We need a wear cover for the belly of an 820 g radio-controlled glider that lands on grass without wheels.

- Datum: stations run aft from the nose, heights from the wing's underside.
- The soft foam belly lies at −86 at station 105, −87 at 165, −86 at 235 and −84 at 305. The body is about 90 mm wide, and 29 mm off centre the belly has risen about 6 mm.
- A glued seam runs along the centre line.
- Stay between station 35, where an air inlet ends, and 279, where a bolt well begins.
- Landing load: 24 N upward, with sliding at about 7 m/s.
- It is glued on, and sees sun and wet grass.
- 20,000 a year.

Grass and grit would scuff the foam and work into the seam, so a hard skin has to take the sliding. ASA stands sunlight, and at this volume an injection mould is justified.

The cover is a rounded strip 162 mm long and 58 mm wide, from station 108 to 270. That leaves 9 mm to the bolt well. Its wall is 1.1 mm. It follows the belly with a 0.1 mm gap for glue, so the 24 N spreads into the foam over a wide area.

A low keel runs along the middle and stands about 5 mm below the skin. It touches first and takes the wear. It is hollow, with the same wall, so it adds little mass and no thick section that would sink in moulding. The edges curve up only about 6 mm, so the cover draws straight off its tool.

The part in build123d (millimetres):

```python
"""Belly cover."""

import functools
import math
from build123d import *

HULL = [  # y, top, belly, half width, fullness of the lower half
    (0.1, -57, -61, 2.8, 2.1), (4, -46, -71, 18, 2.2), (12, -37, -77, 28, 2.3), (28, -26, -81, 36, 2.5), (55, -11, -84, 42, 2.7),
    (105, 11, -86, 45, 2.8), (165, 28, -87, 46, 2.9), (235, 38, -86, 45, 3), (305, 40, -84, 42, 3), (375, 30, -81, 39, 3),
    (435, 7, -77, 36, 3), (500, -16, -74, 32, 3), (600, -22, -69, 27, 2.9), (720, -24, -63, 22, 2.8), (800, -24, -60, 20, 2.7), (886, -24, -59, 19, 2.6)]
CROWN = 2.4  # fullness of the upper half
BELLY_COVER, BELLY_COVER_W, BELLY_WALL = (108, 270), 58, 1.1
KEEL = [(122, -84, 3), (138, -89, 5), (165, -92, 6.5), (195, -93, 6.5), (225, -92, 6.5), (248, -88, 5), (262, -83, 3)]  # y, depth, half width


def sin(degrees):
    return math.sin(math.radians(degrees))


def cos(degrees):
    return math.cos(math.radians(degrees))


def row_at(rows, t, along=lambda v: v):
    """The row at t, on smooth curves through the rows that never overshoot them."""
    knots = [along(r[0]) for r in rows]
    rates = [[(v - u) / (t1 - t0) for u, v in zip(a[1:], b[1:])] for a, b, t0, t1 in zip(rows, rows[1:], knots, knots[1:])]
    slopes = [rates[0], *([2 * p * q / (p + q) if p * q > 0 else 0 for p, q in zip(a, b)] for a, b in zip(rates, rates[1:])), rates[-1]]
    k = min(max(sum(along(t) > v for v in knots) - 1, 0), len(rows) - 2)
    h = knots[k + 1] - knots[k]
    f = (along(t) - knots[k]) / h
    return (t, *((1 + 2 * f) * (1 - f) ** 2 * a + f * (1 - f) ** 2 * h * p + f * f * (3 - 2 * f) * b + f * f * (f - 1) * h * q
                 for a, b, p, q in zip(rows[k][1:], rows[k + 1][1:], slopes[k], slopes[k + 1])))


def steps(first, last, count, crowd=1.0):
    """Stations from first to last, crowded toward the first by a power."""
    return [first + (last - first) * (k / (count - 1)) ** crowd for k in range(count)]


def curve(points, **more):
    return Edge.make_spline([Vector(p) for p in points], parameters=[float(k) for k in range(len(points) + bool(more))], **more)


def oval(y, top, bottom, half, below, above):
    """A section across y; below and above: 2 is an ellipse, 4 nearly square."""
    points = []
    for angle in range(180, 540, 15):
        n = above if sin(angle) > 0 else below
        r = (abs(cos(angle)) ** n + abs(sin(angle)) ** n) ** (-1 / n)
        points.append((half * r * cos(angle), y, (top + bottom) / 2 + (top - bottom) / 2 * r * sin(angle)))
    return Wire([curve(points, periodic=True)])


def hull_row(y):
    return row_at(HULL, y, math.sqrt)


@functools.cache
def hull(wall=0.0, first=HULL[0][0], last=HULL[-1][0], count=44):
    """The pod and boom between two stations, made smaller all round by wall."""
    sections = []
    for y in steps(first, last, count, 2 if first < 1 else 1):
        _, top, belly, half, full = hull_row(y)
        ahead = hull_row(y + 0.01)
        lean = math.atan((ahead[1] - top - ahead[2] + belly + 2 * (ahead[3] - half)) / 0.04)
        inward = wall * math.cos(lean)
        sections.append(oval(y + wall * math.sin(lean), top - inward, belly + inward, half - inward, full, CROWN))
    return Solid.make_loft(sections)


def keel(wall=0.0):
    rows = [row_at(KEEL, y) for y in steps(KEEL[0][0], KEEL[-1][0], 14)]
    return Solid.make_loft([oval(y, z + 26 - wall, z + wall, half - wall, 2, 2) for y, z, half in rows])


def belly(proud):
    """The belly with its keel, so far outside the foam."""
    return hull(-proud, BELLY_COVER[0] - 30, BELLY_COVER[1] + 30, 10) + keel(BELLY_WALL + 0.1 - proud)


def belly_cover_blank():
    with BuildPart() as blank:
        with BuildSketch(Plane.XY.offset(-70)):
            with Locations((0, sum(BELLY_COVER) / 2)):
                SlotOverall(BELLY_COVER[1] - BELLY_COVER[0], BELLY_COVER_W, rotation=90)
        extrude(amount=-30)
        add(belly(BELLY_WALL + 0.1), mode=Mode.INTERSECT)
    return blank.part


with BuildPart() as cover:
    add(belly_cover_blank())
    add(belly(0.1), mode=Mode.SUBTRACT)

result = cover.part
```
